At the back of a surgical robot's column, two push handles and an emergency stop button need a smooth cover that can be wiped down; 20 a year. The cover's open side stands 1 mm off the column's flat rear face, which is 383 mm wide. Take that face, the centre line and the floor as datums. Inside stands a steel bracket whose two legs lie against the cover's side walls; 151 mm behind the face their outer surfaces are 358 mm apart, and they lean toward each other by 3° each. The handles bolt to the legs there, 820 and 1,000 mm above the floor, through steel spacers 16 mm in diameter that cross the wall and carry the whole pushing force. The stop button goes on top, on the centre line 171 mm behind the face; it needs a 22.3 mm hole and 40 mm of depth.

The spacers take the handles' force, so this is only a skin. Twenty a year suit thermoforming: ABS over a simple male mould, trimmed at the rim, drilled and painted. The skin has about 3.5 times the area of its opening, so a 3 mm sheet would thin to about 0.9 mm on average. Start with 8 mm, which leaves about 2.3 mm, and keep the wall to the drawn 3 mm at most where the spacers cross it, or the handles clamp plastic. The mould must be male, so that the inside fits the bracket whatever the wall; from a female one the thicker wall near the rim would grow inward and jam on the legs.

The side walls lean 3°, which matches the bracket's legs and lets the cover leave its mould. At the rim it is 380 mm wide, just inside the column's face, and 275 mm high. It reaches 259 mm back, and the last 45 mm slope in to a smaller rear face. Broad blends between the faces keep the sheet from thinning sharply and leave no corner that is hard to wipe.

Four 16.5 mm holes clear the spacers by 0.25 mm all round, so that steel bears on steel and the plastic is not crushed. The top has one 22.3 mm hole for the button.

The part in FreeCAD (millimetres):

```python
"""Handle pod.

x runs forward, and the column's rear face is at x = -175; the cover's rim stands 1 mm behind it.
y = 0 is the centre line and z = 0 the floor.
"""

import math
import FreeCAD as App
import Part
from FreeCAD import Vector

COVER_WALL, LEAN = 3, 3  # thermoformed covers: wall, and the draft of their upright faces
LEAN_SLOPE = math.tan(math.radians(LEAN))
POD_X, POD_HALF, POD_Z = (-176, -435), 190, (775, 1050)
HANDLE_PATH = [(-115, 1000), (-370, 1000), (-465, 820), (-115, 820)]
SPACER_D = 16
Z = Vector(0, 0, 1)
WEIGHTS = [1, math.sqrt(0.5), 1]  # of a quarter arc's control points
STRIPS = [s for k in range(0, 12, 3) for s in ([k, k + 1, k + 2], [k + 2, (k + 3) % 12])]


def holes(d, points, way, depth):
    return [Part.makeCylinder(d / 2, depth, p, way) for p in points]


def control_points(x, half, zs, r):
    """For each corner of a rounded rectangle across x: where its arc starts, the corner, and where it ends."""
    corners = [Vector(x, -half, zs[0]), Vector(x, half, zs[0]), Vector(x, half, zs[1]), Vector(x, -half, zs[1])]
    net = []
    for k, p in enumerate(corners):
        a, b = (corners[k - 1] - p).normalize(), (corners[(k + 1) % 4] - p).normalize()
        net += [p + a * r, p, p + b * r]
    return net


def toward(net, other, size):
    share = min(size * len(net) / sum((p - q).Length for p, q in zip(net, other)), 0.48)
    return [p + (q - p) * share for p, q in zip(net, other)]


def moved_in(rows, wall):
    """The control points of a cover's inner face."""
    out = []
    for i, row in enumerate(rows):
        new = []
        for k, p in enumerate(row):
            edges, moves = (p - row[k - 1], row[(k + 1) % len(row)] - p), []
            runs = [(rows[j + 1][k] - rows[j][k]).normalize() for j in (i - 1, i) if 0 <= j < len(rows) - 1]
            for run in runs:
                a, b = [edge.cross(run).normalize() for edge in edges]
                moves.append((a + b) * (wall / (1 + a.dot(b))))
            move, crease = (moves[0] + moves[-1]) * 0.5, runs[0].cross(runs[-1])
            if crease.Length > 0.02:
                for u, v in (runs, runs[::-1]):
                    move = move + u * ((moves[1] - moves[0]).cross(v).dot(crease) / (2 * crease.dot(crease)))
            new.append(p + move)
        out.append(new)
    return out


def run_out(row, before, x):
    """A row of points, run on from the row before to a plane across x."""
    return [p + (p - q) * ((x - p.x) / (p.x - q.x)) for p, q in zip(row, before)]


def patch(poles):
    """A Bezier face; its rows are straight or quarter arcs."""
    u, v = len(poles), len(poles[0])
    weights = WEIGHTS if v == 3 else [1, 1]
    surface = Part.BSplineSurface()
    surface.buildFromPolesMultsKnots(poles, [u, u], [v, v], [0, 1], [0, 1], False, False, u - 1, v - 1, [weights] * u)
    return surface.toShape()


def end_face(net):
    edges = []
    for strip in STRIPS:
        points = [net[c] for c in strip]
        if len(strip) == 2:
            edges.append(Part.LineSegment(*points).toShape())
        else:
            arc = Part.BezierCurve()
            arc.setPoles(points)
            arc.setWeight(2, WEIGHTS[1])
            edges.append(arc.toShape())
    return Part.Face(Part.Wire(edges))


def skin(rows, wall=0, past=4):
    """A solid through rows of control points. With wall: the room inside, run out past the rim."""
    if wall:
        rows = moved_in(rows, wall)
    bands = [rows[0:2], rows[1:4], rows[3:5], rows[4:7]]
    if wall:
        bands = [[run_out(rows[0], rows[1], POD_X[0] + past), rows[0]]] + bands
    faces = [end_face(bands[0][0]), end_face(bands[-1][-1])]
    for band in bands:
        for strip in STRIPS:
            p = [[net[c] for c in strip] for net in band]
            if len(band) == len(strip) == 2:
                faces.append(Part.Face(Part.makePolygon([*p[0], *p[1][::-1], p[0][0]])))
            else:
                faces.append(patch(p))
    return Part.makeSolid(Part.makeShell(faces))


def pod_rows(blend=25):
    """The rim, the creases at the back with their rounding, and the edge of the flat back."""
    face = POD_X[1] + 45
    lean = abs(face - POD_X[0]) * LEAN_SLOPE
    back_half, back_z = POD_HALF - 45, (POD_Z[0] + 60, POD_Z[1] - 70)
    rim = control_points(POD_X[0], POD_HALF, POD_Z, 22)
    shoulder = control_points(face, POD_HALF - lean, (POD_Z[0] + lean, POD_Z[1] - lean), 22 - lean)
    back = control_points(POD_X[1], back_half, back_z, 20)
    flat = control_points(POD_X[1], back_half - 25, (back_z[0] + 25, back_z[1] - 25), 8)
    return [rim,
            toward(shoulder, rim, blend), shoulder, toward(shoulder, back, blend),
            toward(back, shoulder, blend), back, toward(back, flat, blend)]


def wall_points(rim_x, half, side, run, heights, out=0):
    """Points on a side wall, run along it from its rim, and the way out of it."""
    lean = math.radians(LEAN)
    along = Vector(-math.cos(lean), -side * math.sin(lean), 0)
    normal = Vector(-math.sin(lean), side * math.cos(lean), 0)
    return [Vector(rim_x, side * half, 0) + along * run + normal * out + Z * z for z in heights], normal


STOP_AT = Vector(POD_X[0] - 170, 0, POD_Z[1] - 170 * LEAN_SLOPE)
STOP_WAY = Vector(-math.sin(math.radians(LEAN)), 0, math.cos(math.radians(LEAN)))
HANDLE_RUN, HANDLE_Z = 150, (HANDLE_PATH[0][1], HANDLE_PATH[-1][1])


def make_handle_pod():
    rows = pod_rows()
    shell = skin(rows).cut(skin(rows, COVER_WALL))
    tools = holes(22.3, [STOP_AT + STOP_WAY], STOP_WAY * -1, 6)
    for side in (1, -1):
        points, normal = wall_points(POD_X[0], POD_HALF, side, HANDLE_RUN, HANDLE_Z, 1)
        tools += holes(SPACER_D + 0.5, points, normal * -1, 5)
    for tool in tools:
        shell = shell.cut(tool)
    return shell


result = make_handle_pod()
Part.show(result)
```
